- One of two upright plates in the cross-beam that rests a rail car's frame on a bogie; 24 a year.
- Heights are above the wheel-flange tips, widths from the car's centre line.
- Ends: side-beam tubes with inner faces at ±1,049.5, from 720 to 880, with corners of 12 mm radius. The tubes' top flanges reach inward to ±859.5, between 880 and 900.
- A cover plate lies on top at 900. A bottom plate, 775 to 787, butts against the web's inner face.
- The web's outer face is 350 mm from the swivel's axis.
- Below, the bogie's top plates have outer edges at ±660, between 718 and 730. The bogie must be free to turn 7° each way, and be stopped there.
- Load: 180 kN at the swivel, half from each side beam, shared by both webs.

The web has to carry shear and stop the bogie, and one laser-cut outline in 12 mm S355 does both. Over the swivel it is 125 mm deep, from 775 to 900. Each web takes 45 kN on each side: 45,000 / (125 x 12) = 30 MPa.

Further out it drops to 690, and the step is the stop. A bogie edge at 660, turned 7°, crosses the web's outer face at (660 + 350 sin 7°) / cos 7° = 708 mm, so the step stands at ±708. It spans 690 to 775, and the bogie's plate meets it at 718 to 730. No separate stop has to be made or set. The inner corner of the step has a 20 mm radius.

From ±828 the lower edge climbs to 720, level with the tube's underside. Upper notches pass under the beams' top flanges with 1 mm to spare at their edges. The outline's edges are broken by 0.5.

The part in build123d (millimetres):

```python
"""Bolster web."""

from math import acos, cos, pi, radians, sin, tan
from build123d import *

LOCK_X = 2259 / 2
SWIVEL = 7
BEAM_W = 160
BEAM_H = 200
BEAM_Z = 700
BEAM_FLANGE = 20
TOP_FLANGE_W = 350
BEAM_TOP, BEAM_IN, BEAM_OUT = BEAM_Z + BEAM_H, LOCK_X - BEAM_W / 2, LOCK_X + BEAM_W / 2
PLATE = 12  # the usual plate of both frames
EDGE_BREAK = 0.5  # at 45 degrees, on the cut edges that a hand meets
BOLSTER_W = 700
BOLSTER_Z = 775
SIDE_X = 560
SIDE_W = 200
SIDE_OUT = SIDE_X + SIDE_W / 2
SINK_D = 27  # countersink for ISO 10642 M12


def outline(points):
    """A face through corners (x, y); (x, y, r) is rounded, and (x, y, -c) chamfered."""
    corners = []
    for k, (x, y, *size) in enumerate(points):
        p = Vector(x, y)
        a, b = ((Vector(*points[i][:2]) - p).normalized() for i in (k - 1, (k + 1) % len(points)))
        half = acos(max(-1, min(1, a.dot(b)))) / 2
        if not size or not size[0]:
            corners.append([p])
        elif size[0] < 0:
            corners.append([p - a * size[0], p - b * size[0]])
        else:
            run = size[0] / tan(half)
            corners.append([p + a * run, p + (a + b).normalized() * size[0] * (1 / sin(half) - 1), p + b * run])
    edges = []
    for here, there in zip(corners, corners[1:] + corners[:1]):
        if len(here) > 1:
            edges.append(Edge.make_three_point_arc(*here) if len(here) == 3 else Edge.make_line(*here))
        if (here[-1] - there[0]).length > 1e-6:
            edges.append(Edge.make_line(here[-1], there[0]))
    face = Face(Wire(edges))
    return face if face.normal_at().Z > 0 else -face


def both_sides(half):
    """The corners of a shape that is symmetric about x = 0, from those of its right half."""
    return [*half, *((-x, *rest) for x, *rest in reversed(half))]


def outer_faces(part, axis=Axis.Z):
    """The first and the last flat face along an axis."""
    faces = part.faces().filter_by(axis).sort_by(axis)
    return faces[0], faces[-1]


def rims(face):
    """A face's outline, and its openings that a finger passes."""
    return [face.outer_wire(), *(wire for wire in face.inner_wires() if wire.length > pi * SINK_D + 1)]


def bolster_web_blank():
    stop = (SIDE_OUT + BOLSTER_W / 2 * sin(radians(SWIVEL))) / cos(radians(SWIVEL))  # the step is the yaw stop
    edge, under = BEAM_OUT - TOP_FLANGE_W - 1, BEAM_TOP - BEAM_FLANGE
    with BuildPart() as web:
        extrude(outline(both_sides([(stop, BOLSTER_Z, 20), (stop, BEAM_Z - 10), (stop + 120, BEAM_Z - 10), (BEAM_IN, BEAM_Z + 20), (BEAM_IN, under), (edge, under), (edge, BEAM_TOP)])), PLATE)
    return web.part


blank = bolster_web_blank()
axis = Axis.Z
openings = False

with BuildPart() as plate:
    add(blank)
    wires = [wire for face in outer_faces(plate.part, axis) for wire in (rims(face) if openings else [face.outer_wire()])]
    chamfer([edge for wire in wires for edge in wire.edges()], EDGE_BREAK)

result = plate.part
```
